Each drive-bay blank we ship, 200,000 a year, has to carry its own part number where a hand scanner can read it once the blank is out of the server. The number has ten characters in Code 128, printed at 300 dpi with bars two dots wide at the narrowest. It goes on the smooth, flat floor inside a moulded plastic tray, where a patch 40 mm long and 8 mm wide is free. Air at 5 to 55 °C blows over it for years, and it mustn't lift.

Ten characters in Code 128 take 11 × 10 + 35 = 145 modules, plus 20 for the quiet zones. At two dots of 300 dpi, 0.169 mm each, that is 28 mm. A label 31.75 × 6.35 mm holds it with nearly 2 mm to spare at each end, and leaves a margin on the patch for placing it.

I use white polyester film, 0.1 mm thick, with an adhesive back. It gives the bars contrast and doesn't soften at 55 °C. The labels are die-cut on a roll. The corners have a 0.8 mm radius, because a sharp corner is where air or a fingertip starts to lift a film.

The part in OpenSCAD (millimetres):

```openscad
// Barcode label.

$fn = 96;

FILM = 0.1;
BARCODE = [31.75, 6.35, 0.8];
length = BARCODE[0];
width = BARCODE[1];
radius = BARCODE[2];

linear_extrude(FILM)
    offset(r = radius)
        square([length - 2 * radius, width - 2 * radius], center = true);
```
